Inside a robot's wrist, a pair of greased bevel gears turns in a pocket 55.2 mm wide and 48 mm high, open at the rear. This part closes it against weld dust and keeps the grease in. The casing's rear face is 68 mm square, lies 26 mm behind the wrist's tilting axis and has four M3 threads at ±29 mm across and ±28.5 mm up. The wrist tilts 98 degrees each way at most, and nothing may reach further than 55 mm from that axis. It carries no load, but comes off whenever the gears' play is set; 300 a year.

With no load to carry, a flat sheet is enough. I cut it by laser from 1.52 mm DC01, stiff enough to lie flat between screws 58 mm apart, and zinc plate it against rust.

It covers the whole 68 mm square face, which gives at least 6 mm of land round the pocket to seal on. The furthest corner is then about 44 mm from the tilting axis, well inside the 55 mm allowed, and the screw heads stay inside it too.

The corners are rounded to 4 mm. Four 3.4 mm holes give the M3 screws some play, so the lid goes on without fiddling after the gears are set. It is tumbled before plating, which takes the laser's burr off the edges that a fitter handles.

CAD program (CadQuery, mm):

```python
"""Gear lid. It lies on z = 0, the casing's rear face, and z points to the rear; the origin is the middle of that face, 26 mm behind the tilting axis."""

import cadquery as cq


def corners(u, v, at=(0, 0)):
    return [(at[0] + a * u, at[1] + b * v) for a, b in ((1, 1), (-1, 1), (-1, -1), (1, -1))]


CASING_HALF = 34
CASING_TAIL = 34
CASING_LID_TAPS = corners(29, 28.5)
LID_T = 1.52


def plate(size, corner, thickness, *holes):
    """A flat sheet; holes are (diameter, spots)."""
    piece = (
        cq.Workplane("XY")
        .box(*size, thickness, centered=(True, True, False))
        .edges("|Z")
        .fillet(corner)
    )
    for d, spots in holes:
        piece = piece.cut(cq.Workplane("XY").pushPoints(spots).circle(d / 2).extrude(thickness))
    return piece


LID_SIZE = (2 * CASING_HALF, 2 * CASING_TAIL)

result = plate(LID_SIZE, 4, LID_T, (3.4, CASING_LID_TAPS))
```
